A quarter-turn vacuum valve swings its disc on this upright shaft. Heights count from the middle of the 150 mm bore.

- Disc: its flat back lies 4 mm ahead of the shaft's axis, with M5 threads at heights ±48 and ±64. Gas loads it with 3.5 kN, from either side.
- Bushes 15 mm long, centred at ±84: bore 18 above, 16 below.
- A Ø22 bore from 91.5 to 108 needs two 2.5 mm O-rings in series, squeezed 20%.
- Ends: a thrust washer at −99.9 and a shim ring, 18 x 25, whose underside is at 108.5. Leave 0.1 mm of float.
- Drive: a 14.1 mm square socket from 160.5 to 178.5, reached through a Ø19 bore. It gives 50 N·m, and about 100 if the disc jams.
- Dry gas, −30 to +150 °C, down to 1.3 x 10⁻⁵ Pa; no trapped gas.
- 3,000 a year.

Bending decides the material. Each bush carries 1.77 kN, and the disc's screws are centred 56 mm from the middle, so the lever is 84 − 56 = 28 mm. The weakest section is at the inner screw holes, where a flat for the disc and one for the screw heads leave 11.5 mm of depth and a modulus near 188 mm³. The stress is 1,770 x 28 / 188, about 265 MPa. Aged 17-4PH yields at about 725 and resists corrosion uncoated.

The journals are 17.96 and 15.96 mm, for 0.04 mm of play. A Ø21.6 collar carries both O-ring grooves, and its top meets the shim. Flats 0.5 mm deep along the journals let gas out from behind the bushes.

The 14 mm square is 18 long, with a cone that finds the socket. A jam twists it to roughly 100,000 / (0.208 x 14³) = 175 MPa.

The stem is turned from bar, its journals are ground, and the flats and square are milled.

The model, in CadQuery:

```python
"""Stem."""

import cadquery as cq

FLAT = 108
GLAND_BORE_D = 22  # the O-rings of stem and bottom cover seal here
BUSH_WALL = 1  # both bushes are pressed flush with that bore's floor
UPPER_SEAT_D, LOWER_SEAT_D = 20, 18
GROOVE_W = 3.2
GROOVE_DEPTH = 2
CAP_SPIGOT = 6.5
THRUST_T = 1.6
CAP_SEAL_D = GLAND_BORE_D - 2 * GROOVE_DEPTH
DISC_BACK = 4
VENT = 0.5
DISC_TAPS = [(0, v) for v in (-64, -48, 48, 64)]  # blind, and close to the bushes so that the stem bends little
STEM_D, STEM_FOOT_D = [d - 2 * BUSH_WALL for d in (UPPER_SEAT_D, LOWER_SEAT_D)]
STEM_FOOT, STEM_STEP, STEM_TOP = CAP_SPIGOT + THRUST_T - FLAT, -73, 176
STEM_FLAT, STEM_SPOT, SPOT_W, VENT_L = 75, 7.5, 12, 17.5
SQUARE, SQUARE_L, SQUARE_LEAD = 14, 18, 2.8  # ISO 5211 square, with a cone that finds the socket
STEM_GLAND = (94.5, FLAT + 0.4)
STEM_SEALS = (96.5, 102.3)
RUN = 0.04  # running play in a bush


def shaft_profile(start, *steps):
    """The outline of steps (diameter, end); each outer corner has a 0.5 chamfer."""
    radii, points = [0, *[d / 2 for d, _ in steps], 0], []
    for k, (d, end) in enumerate(steps):
        r = d / 2
        points += [(r - 0.5, start), (r, start + 0.5)] if r > radii[k] + 0.5 else [(r, start)]
        points += [(r, end - 0.5), (r - 0.5, end)] if r > radii[k + 2] + 0.5 else [(r, end)]
        start = end
    return points


STEM_HOLE_D = 5.5
JOURNALS = [(STEM_FOOT_D - RUN, STEM_STEP), (STEM_D - RUN, STEM_GLAND[0])]


def stem_profile():
    steps = JOURNALS + [(GLAND_BORE_D - 0.4, STEM_GLAND[1]), (STEM_D, STEM_TOP)]
    return shaft_profile(STEM_FOOT, *steps)[:-2] + [(STEM_D / 2, STEM_TOP - SQUARE_LEAD), (STEM_D / 2 - SQUARE_LEAD, STEM_TOP)]


stem = (
    cq.Workplane("XZ")
    .polyline([(0, STEM_FOOT), *stem_profile(), (0, STEM_TOP)])
    .close()
    .revolve(360, (0, 0, 0), (0, 1, 0))
)

for at in STEM_SEALS:
    stem = stem.cut(
        cq.Workplane("XY", origin=(0, 0, at)).circle(CAP_SEAL_D).circle(CAP_SEAL_D / 2).extrude(GROOVE_W)
    )

# the disc's seat
stem = stem.cut(
    cq.Workplane("XZ", origin=(0, -DISC_BACK, 0)).rect(STEM_D, 2 * STEM_FLAT).extrude(STEM_D)
)

# flats under the screws' heads
stem = stem.cut(
    cq.Workplane("XZ", origin=(0, STEM_SPOT, 0))
    .pushPoints(DISC_TAPS)
    .rect(STEM_D, SPOT_W)
    .extrude(-STEM_D)
)

for d, way in ((STEM_D, 1), (STEM_FOOT_D, -1)):  # flats on the unloaded side vent the rooms behind the bushes
    stem = stem.cut(
        cq.Workplane("YZ", origin=(d / 2 - VENT, 0, way * (STEM_FLAT + VENT_L / 2)))
        .rect(d, VENT_L)
        .extrude(d)
    )

stem = stem.cut(
    cq.Workplane("XZ", origin=(0, -DISC_BACK, 0))
    .pushPoints(DISC_TAPS)
    .circle(STEM_HOLE_D / 2)
    .extrude(-(DISC_BACK + STEM_D / 2))
)

stem = stem.cut(
    cq.Workplane("XY", origin=(0, 0, STEM_TOP - SQUARE_L))
    .rect(2 * SQUARE, 2 * SQUARE)
    .rect(SQUARE, SQUARE)
    .extrude(SQUARE_L)
)

result = stem
```
